The load bed of a toy tipping trailer carries 2 kg of damp sand, tips 47.5 degrees to the rear and is lifted by hand at its front. Origin: hinge axis, bed lowered; x forward, z up, y from the centre.

- Hinge: a 7.2 mm cross pin, outside chassis beams that end at y ±32. Its head bears at y −37, and it ends at y 37.8.
- Rest: beam tops at x 270 to 282, y ±24 to ±32, rising from z 6.5 to 6.7.
- Ram: a 4 mm pin, 14.8 mm long, at x 109, z 15, through a rod head 9.8 mm wide. The rod turns 65 degrees under the floor and pulls with up to 97 N. With the bed down, the ram's barrel, 14.6 mm across, ends 5.2 mm from the pin's axis.
- Tailgate: closes upright rear edges at x −27.5. Its arms, 145 mm apart, turn on 9 mm barbed pegs at x 50.5, z 94. On each arm a 5 mm stop peg, 14.4 mm ahead of the pivot, ends the swing at 62 degrees, and a sprung cone, 19 mm behind and 8 mm below, clicks at 0, 42.5 and 62.

Wheels and mudguards reach z 13. Stay below z 147 and behind x 350. 60,000 a year.

A tub with this many bearings is cheapest as one injection moulding, and ABS is stiff enough at 1.8 mm. The sides are broken into panels sunk 4 mm between raked posts, which stiffen them against the sand. The core draws along the posts' rake, and slides form the sides, the cross holes and the mouth, where the backs of the first panels would catch the core.

Under the floor, two eyes with 7.5 mm bores run just outside the beams, with about 0.5 mm of play on each side. Two lugs, about 2 mm thick, take the ram pin in 4.4 mm bores. At 97 N the material beside each bore carries 48.5 / (2 × 2.4 × 2) = 5 MPa. Two long ribs stiffen the floor, and their feet land on the beams.

The gate's pegs turn in 9.3 mm bores. A curved groove ahead of each pivot stops its peg at 62 degrees, and three conical seats hold the gate at the angles asked for. The mouth flares slightly, so that its slide can draw to the rear. The front wall is raised, with a lip for the hand.

The part in CadQuery (millimetres):

```python
"""Bed. x runs forward from its rear edges, z up from the lower edge of its sides; the hinge axis is at x 27.5, z -21."""

from math import cos, degrees, radians, sin, tan
import cadquery as cq

WALL, DRAFT, PLAY = 1.8, 0.6, 0.4
LEAN = tan(radians(DRAFT))
AXLE_D = 4
TAIL = -136
HORN = 172
TROUGH_Y = 24
TAIL_TOP = 74
HORN_TOP = 80
HINGE = (-124, 73)
PIN_HOLE = 7.5
BED_L, BED_H, BED_Y, FLOOR = 322, 85, 72, 7
FRONT_RAKE, POST_RAKE = 14, 12
POST_X, POST_W, POST_PITCH, REAR_POST = 41, 14, 53, 15
PANEL_TOPS, PANEL_DEPTH = (50, 50, 79, 79, 64, 64), 4
BAY_Z, BAY_DEPTH = (59, 78), 2.4
RAIL_Y, MARKERS_X, MARKER_H = BED_Y + 0.8, (178, 291), 2.6
FLARE_L = REAR_POST - 2.2
HEAD_Z, HEAD_STEP = (80, 104), 7
EYE, EYE_R, EYE_Y = (27.5, -21), 9, (32.2, 36.6)
RUNNER_Y = TROUGH_Y + 4  # ribs under the floor
LUG, LUG_R, LUG_D, LUG_Y = (136.5, -6), 4.6, AXLE_D + PLAY, (5.1, 7.4)  # two eyes for the ram's pin
BAY_HOLE, BAY_HOLE_D = (67, 69.5), 2.4
GATE_OPEN = 42.5
ARM_Y = BED_Y + 0.5
PIVOT, PIVOT_D, PIVOT_HOLE = (78, 73), 9, 9.3
STOP_R, STOP_D, GATE_MOST = 14.4, 5, 62
NUB, NUB_D, NUB_H, NUB_TAPER = (59, 65), 6, 2.1, 50  # a cone on a leaf in each arm
NUB_SEATS, SEAT_PLAY = (-0.4, GATE_OPEN + 0.4, GATE_MOST + 0.2), 0.15  # in the bed: they hold the gate shut, open and at its stop

BED_SIDE = cq.Plane((0, BED_H * LEAN - BED_Y, 0), (1, 0, 0), (0, -1, -LEAN))  # the outside of the near wall
ARM_FACE = cq.Plane((0, -ARM_Y - 0.2, 0), (-1, 0, 0), (0, 1, 0))  # the inside of the tailgate's near arm


def side(y):
    """The upright plane at y, drawn in x and z. It faces -y."""
    return cq.Plane((0, y, 0), (1, 0, 0), (0, -1, 0))


def bed_side(out):
    """The outside of the near wall, moved outward by out."""
    return cq.Plane(BED_SIDE.toWorldCoords((0, 0, out)), BED_SIDE.xDir, BED_SIDE.zDir)


def rect(a0, a1, b0, b1):
    return [(a0, b0), (a1, b0), (a1, b1), (a0, b1)]


def both_sides(half):
    return half + [(-a, b) for a, b in reversed(half)]


def raked(x, z, angle):
    return (x + z * tan(radians(angle)), z)


def swung(point, angle):
    """Where a point of the shut tailgate lies on the bed when the gate is open by angle."""
    a, dx, dz = radians(angle), point[0] - PIVOT[0], point[1] - PIVOT[1]
    return (PIVOT[0] + dx * cos(a) + dz * sin(a), PIVOT[1] - dx * sin(a) + dz * cos(a))


def beam_top(x):
    return TAIL_TOP + (x - TAIL) * (HORN_TOP - TAIL_TOP) / (HORN - TAIL)


def prism(plane, outline, depth, taper=0):
    """Extrudes a polygon from plane; a negative depth goes backward."""
    return cq.Workplane(plane).polyline(outline).close().extrude(depth, taper=taper)


def peg(plane, at, d, depth, taper=0):
    """Extrudes a circle from plane."""
    return cq.Workplane(plane).moveTo(*at).circle(d / 2).extrude(depth, taper=taper)


def band(plane, points, width, depth):
    """Extrudes a strip that follows the arc through three points."""
    points = [cq.Vector(*p) for p in points]
    centre = cq.Edge.makeThreePointArc(*points).arcCenter()
    inner, outer = ([(p + (p - centre).normalized() * out).toTuple()[:2] for p in points] for out in (-width / 2, width / 2))
    return (
        cq.Workplane(plane)
        .moveTo(*outer[0])
        .threePointArc(outer[1], outer[2])
        .lineTo(*inner[2])
        .threePointArc(inner[1], inner[0])
        .close()
        .extrude(depth)
    )


def beyond(plane):
    """All the space in front of plane."""
    return cq.Workplane(plane).rect(1000, 1000).extrude(200)


def wedge(y, thick):
    """The space of a plate centred on y. It is thick inside the floor and thins downward by the draft."""
    top, deep = FLOOR - WALL + 1, 40
    half, foot = thick / 2, thick / 2 - deep * LEAN
    return prism("YZ", [(y - foot, top - deep), (y + foot, top - deep), (y + half, top), (y - half, top)], BED_L)


def blade(outline, y, thick):
    """A plate in x and z under the floor, centred on y, with draft."""
    return prism("XZ", outline, BED_Y).intersect(wedge(y, thick))


def bed_front(z, out=0):
    return raked(BED_L + out, z, FRONT_RAKE)


BED_OUTLINE = [(0, 0), bed_front(0), bed_front(HEAD_Z[0]), bed_front(HEAD_Z[0], HEAD_STEP), bed_front(HEAD_Z[1], HEAD_STEP),
               (341, HEAD_Z[1]), (329, 90), (327.5, BED_H), (1.2, BED_H), (0, PIVOT[1] - 1)]  # the corner clears the swinging gate


def panel(k, z0, z1, grow=0, first=None):
    """Outline of the k-th panel between the posts; the bulge behind it is larger by grow, and has draft."""
    x1 = POST_X + k * POST_PITCH
    x0, rake = (REAR_POST - grow, 0) if first or k == 0 else (x1 - POST_PITCH + POST_W, POST_RAKE)
    slant = DRAFT if grow else 0
    rear, front = ([raked(x, z, angle) for z in (z0, z1)] for x, angle in ((x0 - grow, rake + slant), (x1 + grow, POST_RAKE - slant)))
    return [rear[0], *front, rear[1]]


def runner_side():
    """A rib under the floor. Its foot rests on the chassis beam when the bed is down."""
    top = FLOOR - WALL + 1
    foot = [(x, beam_top(HINGE[0] - EYE[0] + x) - (HINGE[1] - EYE[1]) + 0.02) for x in (297, 310)]
    return [(1, top), (1, 0.5), (296, 0.5), *foot, (315, 0.5), (BED_L - 1, 0.5), (BED_L - 1, top)]


def floor_eye(at, r, ys, hole, flanks):
    """A round-ended lug under the floor, between ys on the near side; its rear and front edges lean by flanks."""
    top = FLOOR - WALL + 1
    rear, front = ([(at[0] + way * (r - 0.1) * cos(a), at[1] - (r - 0.1) * sin(a)),
                    (at[0] + way * (r / cos(a) + (top - at[1]) * tan(a)), top)]
                   for way, a in zip((-1, 1), map(radians, flanks)))
    return (
        peg("XZ", at, 2 * r, BED_Y)
        .union(prism("XZ", [rear[0], *front, rear[1]], BED_Y))
        .intersect(wedge(-(ys[0] + ys[1]) / 2, ys[1] - ys[0]))
        .cut(peg("XZ", at, hole, BED_Y))
    )


(low, high), under, wall_y = HEAD_Z, FLOOR - WALL, -BED_SIDE.origin.y - WALL
inside, bay = bed_side(0.5 - WALL), bed_side(-BAY_DEPTH)

room = prism("XZ", [(-1, FLOOR), bed_front(FLOOR, -WALL), bed_front(low + WALL, -WALL), bed_front(low + WALL, HEAD_STEP - WALL),
                    bed_front(high + 1, HEAD_STEP - WALL), (-1, high + 1)], BED_Y)
room = room.cut(beyond(bed_side(-WALL)))
room = room.edges().filter(lambda e: e.Center().x > 0 and e.Center().y < -1 and e.Center().z < low).fillet(1.2)

bed = prism("XZ", BED_OUTLINE, BED_Y + 1).cut(beyond(BED_SIDE)).cut(room)
bed = bed.union(prism("XZ", [bed_front(z, HEAD_STEP + out) for z, out in ((high - 2.4, -1), (high - 2.4, 5), (high, 5), (high, -1))], BED_Y - 4))  # lip
front_wall = cq.Plane((BED_L - 1, 0, 0), (0, 1, 0), (1, 0, -tan(radians(FRONT_RAKE))))
bed = bed.union(prism(front_wall, rect(-27, -22, FLOOR - 1.5, 73), -2.2, 30))  # rib of the front wall
bed = bed.cut(prism("XY", rect(1.4, BED_L - 1.4, 1.4 + BED_SIDE.origin.y, 5), under, FRONT_RAKE))  # recessed underside

# sunk panels between hollow posts
for k, top in enumerate(PANEL_TOPS):
    bed = bed.union(prism(inside, panel(k, under + 0.3, top + WALL, 2.5), -PANEL_DEPTH - 0.5, 12))
bed = bed.union(prism(inside, panel(1, under + 0.3, BAY_Z[1] + WALL, 2.5, first=True), -BAY_DEPTH - 0.5, 12))
above_sill = beyond(cq.Plane((0, BED_SIDE.origin.y, FLOOR - 0.5), (1, 0, 0), (0, -3, 2)))
for k, top in enumerate(PANEL_TOPS):
    bed = bed.cut(prism(BED_SIDE, panel(k, under, top), -PANEL_DEPTH, 12).intersect(above_sill))
bed = bed.cut(prism(BED_SIDE, panel(1, *BAY_Z, first=True), -BAY_DEPTH, 3))

bed = bed.cut(prism("YZ", both_sides([(wall_y + 0.3, FLOOR - 0.25), (wall_y + 0.3 + 80 * LEAN, FLOOR + 80)]), FLARE_L, DRAFT))  # flared mouth
bed = bed.union(prism(bed_side(-0.5), [(230, 64.4), (323, 64.4), (326.5, 81), (233.5, 81)], 1.1))  # name board
bed = bed.union(prism(side(1 - BED_Y), rect(101, 327, 81.6, BED_H), RAIL_Y - BED_Y + 1))  # top rail
for x in MARKERS_X:  # marker lamps
    bed = bed.union(prism(side(-wall_y - 0.5), [(x, 0.1), (x, -MARKER_H), (x + 10, -MARKER_H), (x + 11, 0.1)], RAIL_Y - wall_y - 0.5))
    bed = bed.union(blade([(x, under + 1), (x, -MARKER_H), (x + 10, -MARKER_H), (x + 13, under + 1)], -wall_y, 2.4))  # its root
for shift in (0, 3):  # hoses
    bed = bed.union(band(bed_side(-PANEL_DEPTH), [(33 + shift, 14), (35.5 + shift, 32), (43 + shift, 47)], 1.4, 0.9))
bed = bed.union(prism(bay, [(23, 77), (27, 67), (30, 67), (30, 77)], BAY_DEPTH - 0.2, 3))  # imitation gate cylinder
for x0, x1, d in ((28, 46, 7), (46, 70, 3.6)):
    bed = bed.union(prism(bay, rect(x0, x1, 65.5 - d / 2, 65.5 + d / 2), d * 0.27, 35))
bed = bed.union(prism(bay, [raked(x, z, POST_RAKE) for x, z in rect(88, 89.6, BAY_Z[0] - 0.5, BAY_Z[1] + 0.5)], 1, 3))  # pipe at the front of the bay

x, z = NUB  # track of the tailgate's nub, backing of its middle seat, and its seats
bed = bed.union(prism(bay, rect(x - 3.8, x + 1.6, z + 0.5, BAY_Z[1] + 0.5), BAY_DEPTH, 3))
bed = bed.union(prism(inside, [(x - 6, BAY_Z[1]), (x + 5, BAY_Z[1]), (x + 4, BED_H - 1.5), (x - 4, BED_H - 1.5)], 0.3 - BAY_DEPTH, 12))
for angle in NUB_SEATS:
    seat = swung(NUB, angle)
    bed = bed.cut(peg(ARM_FACE, (-seat[0], seat[1]), NUB_D + 2 * SEAT_PLAY, NUB_H + 0.25, NUB_TAPER))

bed = bed.union(peg(bay, PIVOT, PIVOT_D + 5, BAY_DEPTH - 0.1, 3))
for at, d in ((PIVOT, PIVOT_HOLE), (BAY_HOLE, BAY_HOLE_D)):
    bed = bed.cut(peg(side(-60), at, d, 15))
rim = [swung((PIVOT[0] + 15, PIVOT[1]), angle) for angle in (-10, 90, 190)]
bed = bed.union(band(bed_side(-BAY_DEPTH - WALL - 0.2), rim, 1.2, 0.5))  # rim of the bearing plate inside the wall

bed = bed.union(peg(bay, swung((PIVOT[0] + STOP_R, PIVOT[1]), GATE_MOST + 16), STOP_D + 3, BAY_DEPTH - 0.1, 3))  # for the tailgate's stop peg
last = GATE_MOST - degrees((PLAY - 0.02) / STOP_R)
inner, outer = ([swung((PIVOT[0] + r, PIVOT[1]), angle) for angle in (last, last - 10, last - 20)]
                for r in (STOP_R - STOP_D / 2 - PLAY, STOP_R + STOP_D / 2 + PLAY))
stop_slot = (
    cq.Workplane(bay)
    .moveTo(*outer[0])
    .threePointArc(outer[1], outer[2])
    .tangentArcPoint(inner[2], relative=False)
    .threePointArc(inner[1], inner[0])
    .tangentArcPoint(outer[0], relative=False)
    .close()
    .extrude(BAY_DEPTH + 1)
)
bed = bed.cut(stop_slot)

bed = bed.union(floor_eye(EYE, EYE_R, EYE_Y, PIN_HOLE, (0, 17)))
bed = bed.union(floor_eye(LUG, LUG_R, LUG_Y, LUG_D, (35, 15)))
bed = bed.union(blade(runner_side(), -RUNNER_Y, 1.7))

result = bed.mirror("XZ", union=True)
```
